In the lower right of a wardrobe, an upright parts a narrow column of small things on its left from a trouser compartment on its right, and props the wide shelf above, which carries 100 N. Heights are from the case's underside, depths from its front: the floor's face is at 15 mm and the shelf's underside at 615, each with a 12.2 mm trench 4 mm deep; a solid front edging ends at depth 55, and the back's framing begins at 440. On the left it holds a 9 mm shelf centred at 278, and a drawer runner, 10 mm wide and 12 mm high, centred at 552, from depth 20 to 420 and 6 mm proud. Production is 150 a year.

The trenches call for a 12 mm board, and plywood keeps its size between glued ends. It is 385 mm deep and 607.8 mm high, which fills both trenches with 0.2 mm to spare at the top.

Both housings are 4 mm deep, a third of the board, which leaves 8 mm. There the shelf's load is only 100 / (8 × 385) = 0.03 MPa. The same depth leaves the 10 mm runner 6 mm proud, as the drawer needs.

The thin shelf's housing runs right through from front to back, so the shelf can slide in from behind. The runner's stops in a round end at depth 426, just past the runner. All the cuts are on the left face, so the router needs one set-up, and the trouser side stays plain.

CAD program (CadQuery, mm):

```python
"""Low divider."""

import cadquery as cq

FIT = 0.2  # play in a glued joint
DEPTH = 458
FLOOR_T = 15
SHELF_T = 12
SMALL_SHELF_T = 9
SHALLOW = 4  # depth of the housings in thin boards
BACK_T = 6
NOSING = 15
BATTEN_T = 12
BACK_Y = DEPTH - BACK_T
REAR = BACK_Y - BATTEN_T
SHELF_Y = 40
LOW_SHELF_Z = 621
SMALL_SHELF_Z = 278
SQUARE_Y = SHELF_Y + NOSING
SHALLOW_H = 62
SOCK_Z = 521
DRAWER_Y = 14
DRAWER_L = 400
LAP = 6
RUNNER_H = 12


def housing(y, z, length, width):
    """A round-ended trench, sunk into the divider's -x face, from y towards the back."""
    return (
        cq.Workplane("YZ", origin=(-SHELF_T / 2, y + length / 2, z))
        .slot2D(length + width + FIT, width + FIT)
        .extrude(SHALLOW)
    )


def nose(thickness):
    return (thickness - 1) // 2


bottom = FLOOR_T - SHALLOW
top = LOW_SHELF_Z - SHELF_T / 2 + SHALLOW - FIT

divider = (
    cq.Workplane("XY", origin=(-SHELF_T / 2, SQUARE_Y, bottom))
    .box(SHELF_T, REAR - SQUARE_Y, top - bottom, centered=False)
    .cut(housing(SHELF_Y + nose(SMALL_SHELF_T), SMALL_SHELF_Z, DEPTH, SMALL_SHELF_T))
    .cut(housing(DRAWER_Y + LAP, SOCK_Z + SHALLOW_H / 2, DRAWER_L, RUNNER_H))
)

result = divider
```
